- Gives a screw-in foot its thread at the lower end of a hollow cabinet leg.
- The leg is welded steel tube to EN 10219, 45 x 45 x 3, nominally 39 mm square inside with 3 mm corner radii. This part is welded in flush with its end.
- The foot has an M12 stud 22 mm long. It first passes through a loose collar floor 8 mm thick that lies against the leg's end.
- Load: up to 785 N downward, with 390 N sideways at the floor, 25 mm below the leg's end.
- The foot must come out again for replacement after years of wet mopping.
- 1,200 a year.

Of the stud's 22 mm, 14 mm are left above the collar. A plate 12 mm thick uses nearly all of it: the thread is as long as it is wide, about seven turns, and the stud ends 2 mm above, so the foot always pulls up tight on the collar.

Mild steel welds to the leg without trouble. The blank is laser-cut, 37.5 mm square with 5 mm corners, which leaves 0.75 mm a side in a tube of nominal size. A tube 0.5 mm under size outside with a wall 10% over, both allowed, is 44.5 − 2 × 3.3 = 37.9 mm inside, which still leaves 0.2 mm a side. A blank cut close to the nominal size, 38.8 mm square, would be 0.9 mm too wide for it. The tube's inner corners may also be rounder, about 4 mm, and the plate's 5 mm corners clear them. The tube's weld seam stands up inside, so the leg's designer is asked to have it filed away over the last 12 mm of the leg. A pin through the plate's hole centres it for welding.

With a square edge on the plate, a weld at the flush joint would stand proud and hold the collar off the leg's end. So the edge at that end has a 3 mm bevel all round; the weld fills it and is ground flush.

The M12 thread goes through the middle and is tapped only after welding, so the heat can't distort it. Left bare, it would rust to the stud under wet mopping and the foot would not come out. So it is plugged while the leg is painted, and packed with waterproof grease whenever a foot is screwed in. The model still lacks this thread and has only a plain 12 mm hole in its place. The sideways push puts 390 N × 25 mm = 10 N m on the joint. The tightened foot passes that on through the collar to the leg's end, and the thread's full length holds the stud upright.

The part in OpenSCAD (millimetres):

```openscad
// Leg plate.

$fn = 96;

LEG_W = 45;
LEG_WALL = 3;
LEG_PLATE_T = 12;
LEG_PLATE_R = 5;  // clears the tube's inner corners, which may be rounder than 3
LEG_PLATE_PLAY = 1.5;  // the tightest tube allowed leaves 0.4 of it
WELD_BEVEL = 3;
eps = 0.01;

w = LEG_W - 2 * LEG_WALL - LEG_PLATE_PLAY;

module corner() {
    cylinder(r1 = LEG_PLATE_R - WELD_BEVEL, r2 = LEG_PLATE_R, h = WELD_BEVEL);  // at the leg's end; the weld fills it and is ground flush
    translate([0, 0, WELD_BEVEL])
        cylinder(r = LEG_PLATE_R, h = LEG_PLATE_T - WELD_BEVEL);
}

module plate() {
    c = w / 2 - LEG_PLATE_R;
    difference() {
        hull()
            for (x = [-c, c], y = [-c, c])
                translate([x, y, 0])
                    corner();
        // for M12, tapped after welding; plugged for painting, and greased whenever a foot goes in
        translate([0, 0, -eps])
            cylinder(d = 12, h = LEG_PLATE_T + 2 * eps);
    }
}

plate();
```
